- One of two uprights at the front of a rope-drive unit. It passes the rope's pull into a strut and carries the front beam.
- Datum: the post's centre on top of its ground beam, which is 80 mm wide. x points toward the track, z up.
- Strut: its 36 mm square end cap, tapped M12, bears on the post's front face at x = 40, z = 145. The bolt comes from behind in a sleeve of 20 mm diameter.
- Strut force: up to 2.65 kN, pushing backward.
- Front beam: 40 x 80, meets the inner side at z = 391 to 471.
- Lid: its underside is at z = 485, and its skirt hangs 23 mm outside the post's centre. An 8 mm locking pin crosses skirt and post at x = -10, z = 55.
- Outdoors. 80 a year.

The strut pushes 145 mm above the foot, so the post bends like a short cantilever: 2.65 x 145 = 384 N m at most. Stainless box section 80 x 40 x 2, with its 80 side along the force, sees 384,000 / 9,350 = 41 N/mm² at the foot. The 40 side leaves 3 mm to the lid's skirt.

Stock tube only needs sawing to 485 mm and drilling in a jig. At the strut's height the front wall has a 13 mm hole for the bolt and the back wall one of 20.5 mm for its sleeve. The sleeve then bears on the inside of the front wall, so tightening the bolt can't crush the tube.

An 8.2 mm hole runs across both side walls for the lid's pin. It lies only 10 mm from the section's middle, where bending stress is low.

CAD program (CadQuery, mm):

```python
"""Front post, lying along x: its foot is at x = 0, and y points toward the track."""

import cadquery as cq

FLAT_BOX = (80, 30, 2)
POST_BOX = (80, 40, 2)
CLEAR = {3: 3.2, 5: 5.5, 6: 6.6, 8: 9, 10: 11, 12: 13}  # clearance holes by thread
RAIL_Z = 175
SLEEPER_TOP = FLAT_BOX[1]
TIE_TUBE = (20, 3)
DRIVE_TOP = 515
LID_PIN = (8, 53)
LID_PIN_AT = (-50, 85)


def box_tube(box, length):
    """A length of box section along X, from x = 0."""
    width, height, wall = box
    corner = 2 * wall
    bore = (
        cq.Workplane("YZ")
        .rect(width - 2 * wall, height - 2 * wall)
        .extrude(length)
        .edges("|X")
        .fillet(corner - wall)
    )
    return cq.Workplane("YZ").rect(width, height).extrude(length).edges("|X").fillet(corner).cut(bore)


post = box_tube(POST_BOX, DRIVE_TOP - SLEEPER_TOP)

# the tie bolt's sleeve passes the back wall
tie = cq.Workplane("XZ", origin=(RAIL_Z - SLEEPER_TOP, 0, 0))
post = post.cut(tie.circle(CLEAR[12] / 2).extrude(-POST_BOX[0]))
post = post.cut(tie.circle((TIE_TUBE[0] + 0.5) / 2).extrude(POST_BOX[0]))

lid_pin = (
    cq.Workplane("XY")
    .center(LID_PIN_AT[1] - SLEEPER_TOP, LID_PIN_AT[0] + POST_BOX[0] / 2)
    .circle((LID_PIN[0] + 0.2) / 2)
    .extrude(POST_BOX[1], both=True)
)
post = post.cut(lid_pin)

result = post
```
